Two upright plates, 600 a year, carry the coil's cage of a plasma cleaner over its steel floor, 134.5 below the chamber's axis, with M4 x 12 screws rising through its 1.5 mm at ±60. Four combs lie across them at 45° above and below the axis, with tenons 8 wide that span radius 88 to 100 (88.5 to 100.5 above); three 10 mm rods butt on them at (0, 100) and (±64, -102) with M4 screws, and a 160 mm glass cup passes through untouched. They bear 1.7 kg of cup, load and coil in a 13.56 MHz field; air must flow beneath from slots 94 wide, a terminal at 1.7 kV stands 79.5 right and 76.5 up, and the cage, lowered 14 left of its place and slid right, must pass a floor nut (11 wide, 4 high) and its M6 screw (7.5 high), 96 left.

A metal plate round the coil would form a shorted turn, so the cradle is milled from 8 mm glass-epoxy sheet, which is stiff and insulates.

Its 163 bore clears the glass by 1.5 all round. The combs' tenons sit in through slots with 0.2 play, whose corners are relieved for a 3 mm cutter. Between bore and slots 6.3 of material remains.

The upper corners are clipped by 49. Without that, the plate would reach 89 to the right and run into the live terminal; now it stays 6 away. The lower corners are clipped by 18, which lets the cage pass the floor's nut and screw as it slides in.

An arch 96 wide and 38 high lets air through and leaves two feet. Each foot has an M4 thread 12 deep in the sheet's edge. The screw fills 10.5 of it, a grip of 2.6 diameters.

The part in build123d (millimetres):

```python
"""Cradle, drawn lying flat: the origin is on the chamber's axis at mid-thickness, x points right and y up, so that FRONT here means down."""

from build123d import *

LEFT = (-1, 0, 0)
RIGHT = (1, 0, 0)
FRONT = (0, -1, 0)
BACK = (0, 1, 0)
SHEET = 1.5
WALL_H = 275
FOOT_H = 25
CASE_Z = FOOT_H - SHEET  # lower edge of cover and walls
FLOOR_Z = FOOT_H + SHEET
AXIS_Z = CASE_Z + WALL_H / 2
CLEAR = {2.5: 2.9, 3: 3.4, 4: 4.5}  # ISO 273 clearance holes
COARSE = {2.5: 0.45, 3: 0.5, 4: 0.7}
CHAMBER_ID = 152
GLASS = 4
CHAMBER_OD = CHAMBER_ID + 2 * GLASS
COIL_R = 86
COIL_WIRE = 4
CRADLE_T, CRADLE_HALF, CRADLE_TOP, CRADLE_CORNER, CRADLE_BORE, CRADLE_SCREW_X = 8, 89, 107, 49, 163, 60
RODS = [(-64, -102), (64, -102), (0, 100)]
COMB_T = 8
COMB_IN = CHAMBER_OD / 2
COMB_OUT = 100
CRADLE_TAP = 12
CRADLE_HEEL = 18  # the lower corners clear the floor's M6 screw
ARCH_W, ARCH_H, ARCH_R = 96, 38, 20  # lets the cooling air pass under the chamber
NOTCH_H = COIL_R + COIL_WIRE / 2 - COMB_IN
TENON_H = COMB_OUT - COMB_IN - NOTCH_H
MORTISE_PLAY = 0.2
MORTISE_R = 1.5
COMB_PLAY = 0.5  # the chamber lies on the lower two combs, and the upper two stand this far off it
COMB_PLACES = [(45, 0), (135, COMB_PLAY), (225, COMB_PLAY), (315, 0)]  # angle from straight below, and gap
UNDER = (Align.CENTER, Align.CENTER, Align.MAX)


def facing(way, at=(0, 0, 0), spin=0):
    """A place whose z points that way; its y is up if the way is level."""
    across = {BACK: LEFT, RIGHT: BACK, LEFT: FRONT}.get(way, RIGHT)
    return Plane(at, across, way).location * Rot(0, 0, spin)


def bore(places, d, depth):
    """Flat-bottomed holes, down from each place."""
    with Locations(*places):
        Cylinder(d / 2, depth, align=UNDER, mode=Mode.SUBTRACT)


def tap(places, d, depth):
    """Blind tapped holes, drilled 1.5 pitches deeper than the thread."""
    bore(places, d, depth)
    bore(places, d - COARSE[d], depth + 1.5 * COARSE[d])


MORTISES = [Rot(0, 0, angle - 90) * Pos(COMB_OUT + gap - (TENON_H + MORTISE_PLAY) / 2, 0) for angle, gap in COMB_PLACES]

foot = FLOOR_Z - AXIS_Z
with BuildPart() as cradle:
    with BuildSketch() as plate:
        with Locations((0, foot)):
            Rectangle(2 * CRADLE_HALF, CRADLE_TOP - foot, align=(Align.CENTER, Align.MIN))
        chamfer(plate.vertices().group_by(Axis.Y)[-1], CRADLE_CORNER)
        chamfer(plate.vertices().group_by(Axis.Y)[0], CRADLE_HEEL)
        with Locations((0, foot)):
            RectangleRounded(ARCH_W, 2 * ARCH_H, ARCH_R, mode=Mode.SUBTRACT)
        Circle(CRADLE_BORE / 2, mode=Mode.SUBTRACT)
        with Locations(*RODS):
            Circle(CLEAR[4] / 2, mode=Mode.SUBTRACT)
        with Locations(*MORTISES):
            Rectangle(TENON_H + MORTISE_PLAY, COMB_T + MORTISE_PLAY, mode=Mode.SUBTRACT)
            with GridLocations(TENON_H + MORTISE_PLAY - 2 * MORTISE_R, COMB_T + MORTISE_PLAY, 2, 2):  # the cutter runs out past each corner
                Circle(MORTISE_R, mode=Mode.SUBTRACT)
    extrude(amount=CRADLE_T / 2, both=True)
    tap([facing(FRONT, (side * CRADLE_SCREW_X, foot, 0)) for side in (-1, 1)], 4, CRADLE_TAP)

result = cradle.part
```
